This link joins the shoulder and elbow of a foam-carving robot, 100 a year, and bolts to two reducers whose parallel axes are 1,000 mm apart: at the shoulder a 200 mm output with twelve M12 threads on a 160 mm circle, and at the elbow a 150 mm output with twelve M10 on 124 mm, facing the same way but set 10 mm further back. Each output face closes a grease chamber that needs a filling port on the link's side, and a cable clamp with two M6 screws 84 mm apart sits on the back, 585 mm from the shoulder axis. Screwed steel covers, 3 mm thick, close the back, also under the clamp. A 6 mm gauge pin sets each joint's zero: one enters the shoulder striker's tip, 186 mm from the shoulder axis, the other the elbow hub's side, 11 mm behind its output face. The shoulder gives 2,300 N m continuously and 5,700 at peak; in a crash the link must strike end buffers squarely, with 38 kN at 190 mm from the shoulder axis, 54 mm in front of that output face, and with 24 kN at 150 mm from the elbow axis, 26 mm in front of the elbow's.

Sag at the cutter matters more than strength, so the link is a closed box in ductile iron, about 2.4 times as stiff as aluminium on the same section. Sand casting round one core gives hubs, box and strikers in one piece, and a pattern pays at this volume.

The box has 9 mm walls and narrows to 168 × 99 mm at 600 mm. The crash moment is 38 kN × 0.19 m = 7.2 kN m. Even taken whole at that section it gives about 39 MPa.

The reducers' screws are driven from behind, through openings of 186 and 148 mm, into floors 24 and 22 mm thick. Each output sits in a 4 mm deep recess with an O-ring groove inside the screws. A relief behind it holds grease and meets the port.

The strikers are cast on, and the shoulder striker's thick root is hollowed from inside. Its flanks are cast with at least 3 mm of stock each and milled parallel, 50 mm apart, for 52 mm down from the tip; the buffers reach 49 mm down. Left as cast, 56 mm wide at the top and 60 mm wide 43 mm below it, they would lean about 2.7° to the buffers, which is 2.3 mm across a 50 mm buffer. The elbow striker's flanks stay as cast, with 1.5° of draft, and its buffers lean by the same. Four ribs in each hub feed iron to the rims. Four lugs at the ends hold the casting for machining. A 400 × 60 mm window in the back supports the core.

The part in CadQuery (millimetres):

```python
"""Upper arm. x runs from the shoulder axis (J2) to the elbow axis (J3), and z along J2 toward the front.
The shoulder's output face lies at z = -150, the elbow's at z = -160."""

import math
import cadquery as cq

ARM_L = 1000  # J2 to J3
STOCK = 3  # on the machined faces of castings
DRAFT = 1.5
LEAD = 0.8  # lead-in chamfer of a seat
PITCH = {3: 0.5, 4: 0.7, 5: 0.8, 6: 1, 8: 1.25, 10: 1.5, 12: 1.75, 16: 2}
CLEARANCE = {3: 3.4, 4: 4.5, 5: 5.5, 6: 6.6, 8: 9, 10: 11, 12: 13.5, 16: 17.5}
COUNTERBORE = {4: 8, 5: 10, 6: 11, 8: 15, 10: 18, 12: 20, 16: 30}
GROOVE = {2: (2.5, 1.6), 3: (4, 2.3)}  # O-ring cord: groove width, depth
DRILL_POINT = 140
GAUGE, GAUGE_DEPTH = 6, 10  # each axis is at its zero when the pins of its gauge enter a reamed hole in both links
CLAMPING = 6.6  # holes that hold a casting on the mill
PORT = 8
PORT_PITCH = 1
PLUG_L = 8
O = (0, 0)


def polar(r, angle, centre=O):
    return centre[0] + r * math.cos(math.radians(angle)), centre[1] + r * math.sin(math.radians(angle))


def circle_of(pcd, count, start=0, centre=O):
    return [polar(pcd / 2, start + 360 * k / count, centre) for k in range(count)]


def normal(side):
    return cq.Vector(*(int(side[0] + "1") * (side[1] == axis) for axis in "XYZ"))


def plane(side, level, spot=O):
    """The plane that looks toward side ("+X" ... "-Z"), at level on that axis; spot gives the other two coordinates in their order."""
    k = "XYZ".index(side[1])
    return cq.Plane(origin=(*spot[:k], level, *spot[k:]), xDir=(0, 1, 0) if side[1] == "X" else (1, 0, 0), normal=normal(side))


def placed(solid, *planes):
    """Copies of a solid, one on each plane."""
    return cq.Workplane().newObject([solid.val().moved(cq.Location(where)) for where in planes])


def lathed(outline):
    """A solid of revolution about z, from (radius, z) corners; a third number rounds that corner."""
    corners = [p[:2] for p in outline]
    half = cq.Sketch().polygon([*corners, corners[0]])
    for r, z, radius in [p for p in outline if len(p) == 3]:
        half = half.reset().vertices(cq.selectors.NearestToPointSelector((r, z, 0))).fillet(radius)
    return cq.Workplane("XZ").placeSketch(half).revolve(360, (0, 0, 0), (0, 1, 0))


def rounded(width, height, radius, spot=(0, 0, 0), angle=0):
    shape = cq.Sketch().rect(width, height).vertices().fillet(radius)
    return shape.moved(cq.Location(spot, (0, 0, 1), angle))


def tapered(width, height, radius, spot, amount, taper):
    """A rounded block from spot along z, whose sides lean in by taper."""
    x, y, z = spot
    grow = -abs(amount) * math.tan(math.radians(taper))
    end = rounded(width + 2 * grow, height + 2 * grow, radius + grow, (x, y, z + amount))
    return cq.Workplane().placeSketch(rounded(width, height, radius, spot), end).loft()


def flat(side, level, spot, size, stock=STOCK):
    """A face milled right across."""
    return cq.Workplane(plane(side, level, spot)).box(*size, stock + 0.5, centered=(True, True, False))


def seat(side, level, spot, d, depth, lead=0):
    """A round recess or bore; lead is the chamfer of a fit."""
    r = d / 2
    mouth = [(r + lead, 0), (r, -lead)] if lead else [(r, 0)]
    return placed(lathed([(0, 0), *mouth, (r, -depth), (0, -depth)]), plane(side, level, spot))


def groove(side, level, spot, bore, cord=3):
    """A face groove for an O-ring of that bore and cord."""
    (width, depth), r = GROOVE[cord], (bore + cord) / 2
    ring = lathed([(r - width / 2, 0), (r + width / 2, 0), (r + width / 2, -depth), (r - width / 2, -depth)])
    return placed(ring, plane(side, level, spot))


def holes(side, level, spots, d, depth, thread=(), sink=(), through=False):
    """Drilled holes. thread: (size, depth); sink: a counterbore (diameter, depth)."""
    r = d / 2
    top = thread[0] / 2 if thread else r
    wall = [(top, 0)]
    if sink:
        wall = [(sink[0] / 2, 0), (sink[0] / 2, -sink[1]), (top, -sink[1])]
    if thread and thread[1] < depth:
        wall += [(top, -thread[1]), (r, -thread[1])]
    point = 0 if through else r / math.tan(math.radians(DRILL_POINT / 2))
    wall += [(wall[-1][0], -depth), (0, -depth - point)]
    return placed(lathed([(0, 0), *wall]), *[plane(side, level, spot) for spot in spots])


def tapped(side, level, spots, size, depth):
    return holes(side, level, spots, round(size - PITCH[size] + 0.01, 1), depth + math.ceil(2.5 * PITCH[size]), thread=(size, depth))


def clearance(side, level, spots, size, depth, sink):
    return holes(side, level, spots, CLEARANCE[size], depth, sink=(COUNTERBORE[size], sink), through=True)


def gauged(side, level, spot):
    return holes(side, level, [spot], GAUGE, GAUGE_DEPTH)


def ports(side, level, spots, depth):
    return holes(side, level, spots, PORT - PORT_PITCH, depth, thread=(PORT, PLUG_L + 5), through=True)


J2_OUTPUT, J2_OUTPUT_BOLTS = (200, 60), (160, 12, 12)  # of the reducer: diameter, height; circle, count, size
J3_OUTPUT, J3_OUTPUT_BOLTS = (150, 45), (124, 12, 10)
J2_Y = -90
STRIKER_X = 186
ARM_MID, ARM_WALL = -228, 9
ARM_ROWS = [(0, 112, -264, -160), (130, 108, -268, -168), (280, 95, -280, -181), (450, 86, -289, -190), (600, 84, -291, -192), (760, 86, -289, -190), (900, 92, -280, -180), (ARM_L, 93, -272, -172)]  # x, half width, back, front
ARM_FULLNESS = 7
LUG_SPREAD = 35  # of the clamping lugs on a hub, either side of the arm's end
HUB_RIM = 4
RELIEF_DEPTH = 15
FEED_RIB, FEED_RIB_BACK = 30, 2  # width of a rib in a hub; its face lies this far behind the edge of the opening


class Hub:
    def __init__(self, at, r, face, floor, back, opening, relief, output, output_bolts, end):
        self.at = at
        self.r = r
        self.face = face  # the reducer's output lies here
        self.floor = floor  # and the screw heads here
        self.back = back
        self.opening = opening
        self.relief = relief
        self.output = output
        self.output_bolts = output_bolts
        self.end = end  # the side where the arm ends

    def lugs(self):
        return [(self.at[0] + normal(self.end).x * x, y) for x, y in (polar(self.r + 8, side * LUG_SPREAD) for side in (1, -1))]

    def feeds(self):
        """Angles of the ribs that feed the cover's rim and the two lugs in the mould; a riser stands over each."""
        return [(0 if self.end == "+X" else 180) + turn for turn in (-115, -LUG_SPREAD, LUG_SPREAD, 115)]

    def port(self):
        """Into the relief, on the output's side of the gearing."""
        return ports(self.end, self.at[0] + normal(self.end).x * self.r, [(0, self.face - RELIEF_DEPTH + 4)], self.r - self.relief / 2 + 8)

    def cover_holes(self):
        return circle_of(self.opening + 18, 6, 30, self.at)

    def output_holes(self):
        circle, count, _ = self.output_bolts
        return circle_of(circle, count, 180 / count, self.at)

    def seal(self):
        return groove("+Z", self.face, self.at, self.relief + 14)


J3_Y = -115
HUBS = [
    Hub(O, 122, J2_Y - J2_OUTPUT[1], -174, -274, 186, 108, J2_OUTPUT, J2_OUTPUT_BOLTS, "-X"),
    Hub((ARM_L, 0), 102, J3_Y - J3_OUTPUT[1], -182, -282, 148, 84, J3_OUTPUT, J3_OUTPUT_BOLTS, "+X"),
]
STRIKER_Z = -72
STRIKER_W, STRIKER_FLANK = 50, 52  # the flanks are milled parallel, this far apart and this far down from the tip, to meet the buffers squarely
STRIKER_ROWS = [(STRIKER_Z + STOCK, 0, 52, STRIKER_W + 2 * STOCK), (-112, 5, 66, 60), (-150, 17, 106, 70), (-186, 36, 176, 100)]  # as cast: z, shift, length, width
STRIKER_CORE = [(-146, 14, 40, 20), (-190, 32, 112, 52)]  # hollows the striker's root from inside the arm
J3_STOP_R = 150
J3_STRIKER_ROWS = [(-114, 0, 44, 35), (-158, 0, 52, 37.3), (-190, -10, 110, 110)]  # its flanks have the draft by which the buffers lean
ARM_PAD_X, ARM_PAD, ARM_PAD_Z, ARM_WINDOW = 610, (440, 104), -296, (400, 60)
ARM_COVER_PITCH, CLAMP_X = 42, 585
ARM_COVER_SCREWS = [(ARM_PAD_X + x, side * ARM_COVER_PITCH) for x in (-200, -100, 100, 200) for side in (-1, 1)]
CLAMP_SCREWS = [(CLAMP_X, side * ARM_COVER_PITCH) for side in (-1, 1)]
ARM_COVER_HOLES = sorted(ARM_COVER_SCREWS + CLAMP_SCREWS)
LUG_D, LUG_HALF = 30, 9
LUG_SPOTS = [spot for hub in HUBS for spot in hub.lugs()]
ARM_CLAMPING = holes("+Z", ARM_MID + LUG_HALF, LUG_SPOTS, CLAMPING, 2 * LUG_HALF, through=True)  # lugs hold the casting on the machine
ARM_PORTS = [hub.port() for hub in HUBS]
STRIKER_TOP = [flat("+Z", STRIKER_Z, (STRIKER_X, 0), (58, 62)), tapped("+Z", STRIKER_Z, [(STRIKER_X + 12, -10), (STRIKER_X - 12, 10)], 8, 14)]
STRIKER_FLANKS = [flat(side, normal(side).y * STRIKER_W / 2, (STRIKER_X + 8, STRIKER_Z + STOCK - STRIKER_FLANK / 2), (90, STRIKER_FLANK + 2 * STOCK), 3 * STOCK) for side in ("+Y", "-Y")]  # the draft adds to the stock here
ARM_GAUGES = [gauged("+Z", STRIKER_Z, (STRIKER_X, 0)), gauged("+Y", HUBS[1].r, (ARM_L, HUBS[1].face - 11))]
ARM_FRONT = [feature for hub in HUBS for feature in (
    seat("+Z", hub.face + HUB_RIM + STOCK, hub.at, 2 * hub.r + 2, STOCK), seat("+Z", hub.face + HUB_RIM, hub.at, hub.output[0], HUB_RIM, LEAD), hub.seal())]
ARM_BACK = [*[feature for hub in HUBS for feature in (
    seat("-Z", hub.back - STOCK, hub.at, 2 * hub.r - 6, STOCK), tapped("-Z", hub.back, hub.cover_holes(), 5, 11),
    clearance("-Z", hub.floor - 2, hub.output_holes(), hub.output_bolts[2], hub.face - hub.floor + 2, 2))],
    flat("-Z", ARM_PAD_Z, (ARM_PAD_X, 0), (ARM_PAD[0] + 6, ARM_PAD[1] + 6)), tapped("-Z", ARM_PAD_Z, ARM_COVER_HOLES, 6, 16)]


def section(x, half, z0, z1, n, mid):
    """The outline across x: widest at mid, and leaning in from there by twice the draft."""
    edges = []
    for high in (z1 - mid, z0 - mid):
        lean = math.tan(math.radians(2 * DRAFT)) * abs(high)
        turns = [k * math.pi / 400 for k in range(401)]
        rise = [abs(math.sin(t)) ** (2 / n) if 0 < k < 400 else 0 for k, t in enumerate(turns)]
        fine = [cq.Vector(x, (half - lean * r) * math.copysign(abs(math.cos(t)) ** (2 / n), math.cos(t)), mid + high * r) for t, r in zip(turns, rise)]
        run = [0]
        for a, b in zip(fine, fine[1:]):
            run.append(run[-1] + (b - a).Length)
        points = [fine[0]]
        for k in range(1, 20):
            s = run[-1] * k / 20
            i = max(j for j in range(400) if run[j] <= s)
            points.append(fine[i] + (fine[i + 1] - fine[i]) * ((s - run[i]) / (run[i + 1] - run[i])))
        points.append(fine[-1])
        ways = [cq.Vector(0, -lean, way * high).normalized() * (run[-1] / 20) for way in (1, -1)]
        edges.append(cq.Edge.makeSpline(points, tangents=ways, parameters=list(range(21)), scale=False))
    return cq.Wire.assembleEdges(edges)


def clamping_lugs(spots):
    """Cast on at the parting, round the clamping holes."""
    r = LUG_D / 2
    lug = lathed([(0, -LUG_HALF), (r - 0.5, -LUG_HALF), (r, 0), (r - 0.5, LUG_HALF), (0, LUG_HALF)])
    return placed(lug, *[plane("+Z", ARM_MID, spot) for spot in spots])


def arm_loft(wall):
    sections = [section(x, half - wall, back + wall, front - wall, ARM_FULLNESS, ARM_MID) for x, half, back, front in ARM_ROWS]
    return cq.Workplane(obj=cq.Solid.makeLoft(sections))


def striker_loft(x, rows, rounding, ruled=False):
    sections = [rounded(length, width, rounding * width, (x + shift, 0, z)) for z, shift, length, width in rows]
    wires = [shape.reset().faces().val().outerWire() for shape in sections]
    return cq.Workplane(obj=cq.Solid.makeLoft(wires, ruled))


def arm_outside():
    body = arm_loft(0)
    for hub in HUBS:
        top, back = hub.face + HUB_RIM + STOCK, hub.back - STOCK
        drum = lathed([(0, back), (hub.r - 5, back), (hub.r - 1, back + 6, 6), (hub.r, ARM_MID), (hub.r - 2.2, top), (hub.relief / 2, top), (hub.relief / 2 - 1, hub.face - RELIEF_DEPTH, 3), (0, hub.face - RELIEF_DEPTH)])
        body = body.union(drum.translate((*hub.at, 0)))
    return (
        body.union(striker_loft(STRIKER_X, STRIKER_ROWS, 0.2))
        .union(striker_loft(ARM_L - J3_STOP_R, J3_STRIKER_ROWS, 0.2, ruled=True))
        .union(clamping_lugs(LUG_SPOTS))
        .union(tapered(*ARM_PAD, 12, (ARM_PAD_X, 0, ARM_PAD_Z - STOCK), 22, -5))
    )


def arm_room():
    room = arm_loft(ARM_WALL)
    for hub in HUBS:
        room = room.cut(cq.Workplane("XY", origin=(*hub.at, -300)).circle(hub.r - 8).extrude(160))
    room = room.cut(tapered(*ARM_PAD, 12, (ARM_PAD_X, 0, ARM_PAD_Z + 24), -24, -5))  # rim for the cover's screws
    for hub in HUBS:
        r, wide = hub.opening / 2, hub.r - 13
        hollow = lathed([(0, hub.back - 35), (r - 2, hub.back - 35), (r, hub.back - STOCK), (r, hub.back + 16), (wide, hub.back + 26, 6), (wide, hub.floor - 2, 8), (0, hub.floor - 2)])
        room = room.union(hollow.translate((*hub.at, 0)))
        for angle in hub.feeds():
            spot = (*polar(r + FEED_RIB_BACK + FEED_RIB / 2, angle, hub.at), hub.back + 10)
            rib = rounded(FEED_RIB, FEED_RIB, 8, spot, angle)
            room = room.cut(cq.Workplane("XY").placeSketch(rib).extrude(hub.floor - hub.back - 10))
        way = 1 if hub.at[0] == 0 else -1
        room = room.union(cq.Workplane(plane("+X", hub.at[0], (0, ARM_MID + 3))).placeSketch(rounded(110, 56, 20)).extrude(way * (hub.r + 10)))
    return (
        room.union(tapered(*ARM_WINDOW, 20, (ARM_PAD_X, 0, -266), -59, 2))
        .union(striker_loft(STRIKER_X, STRIKER_CORE, 0.4))
    )


arm = arm_outside().cut(arm_room())
for feature in [ARM_CLAMPING, *ARM_PORTS, *STRIKER_TOP, *STRIKER_FLANKS, *ARM_FRONT, *ARM_BACK, *ARM_GAUGES]:
    arm = arm.cut(feature)

result = arm
```
